A captive thumbscrew needs a bush in a module's front panel. Take the panel's front face as zero, forward positive, mm.

The panel is 2 thick, with a 6.5 hole countersunk at 45° to 7.5 on its back; nothing may stand out behind. The screw comes in from the front: M4 thread, then a 4.2 collar, then a neck 3.0 in diameter and 5.3 long under a 10.5 knob. Driven home, the knob's underside rests at 5.3 and clamps the panel. Undone, the screw moves 4 forward and must stop there for good, with 0.3 of sideways float. A spring of 6.2 inside and 7.4 outside diameter pushes the knob out from a seat at 1.2.

Users pull on the screw with up to 50 N. We build 1,500 modules a year with two of these in each.

Two edges have to be formed after turning, one to hold the bush and one to hold the screw, so the material is C260 brass, which is ductile. It is turned from bar and nickel-plated.

An 11 mm flange bears on the panel's front, and the 6.45 mm shank is flared into the countersink behind. The spring sits on an 8.5 mm shoulder at 1.2 mm, round a 6 mm tube whose end, at 5.3 mm, is the knob's solid stop.

The front bore is 4.3 mm, so thread and collar pass. Behind it the bore widens to 4.9 mm, which leaves a step. With the screw pushed home, a hollow punch from behind stakes this step in to 3.6 mm round the neck. The lip is 0.5 mm thick and starts at 4 mm, where the collar meets it after its 4 mm of travel. At 50 N its shear stress is about 50 / (π x 4.3 x 0.5) = 7 MPa.

CAD program (CadQuery, mm):

```python
"""Screw bush. As set, from behind, with the knob on the anvil: a hollow punch passes over the thread and stakes the bore's step in as the keeper,
and a cone flares the rim into the plate. z = 0 is the plate's face."""

import cadquery as cq

PLATE_T = 2
BUSH_FLANGE_D, BUSH_FLANGE_H, BUSH_SEAT_D, BUSH_SEAT_H, BUSH_TUBE_D, BUSH_H = 11, 0.7, 8.5, 1.2, 6, 5.3
BUSH_BORE, BUSH_SHANK_D, BUSH_HOLE, FLARE, NOSE_BORE, NOSE_H = 4.9, 6.45, 6.5, 0.5, 4.3, 1.3
KEEPER_D, KEEPER_H = 3.6, 0.5  # the lip that keeps the screw, which floats 0.3 each way in it


def turned(*outline):
    """Revolves an outline of (diameter, z) about Z."""
    return cq.Workplane("XZ").polyline([(d / 2, z) for d, z in outline]).close().revolve(360, (0, 0, 0), (0, 1, 0))


def bush_body():
    """(diameter, z) from under the flange up to the end of the nose, on which the knob seats."""
    return [(BUSH_SHANK_D, 0), (BUSH_FLANGE_D, 0), (BUSH_FLANGE_D, BUSH_FLANGE_H - 0.3), (BUSH_FLANGE_D - 0.6, BUSH_FLANGE_H), (BUSH_SEAT_D, BUSH_FLANGE_H),
            (BUSH_SEAT_D, BUSH_SEAT_H), (BUSH_TUBE_D, BUSH_SEAT_H), (BUSH_TUBE_D, BUSH_H - 0.2), (BUSH_TUBE_D - 0.4, BUSH_H)]


back, step = -PLATE_T, BUSH_H - NOSE_H
result = turned((BUSH_HOLE + 2 * FLARE, back), (BUSH_SHANK_D, back + FLARE), *bush_body(), (NOSE_BORE, BUSH_H), (NOSE_BORE, step + KEEPER_H),
                (KEEPER_D, step + KEEPER_H), (KEEPER_D, step), (BUSH_BORE, step), (BUSH_BORE, back + FLARE), (BUSH_BORE + 2 * FLARE, back))
```
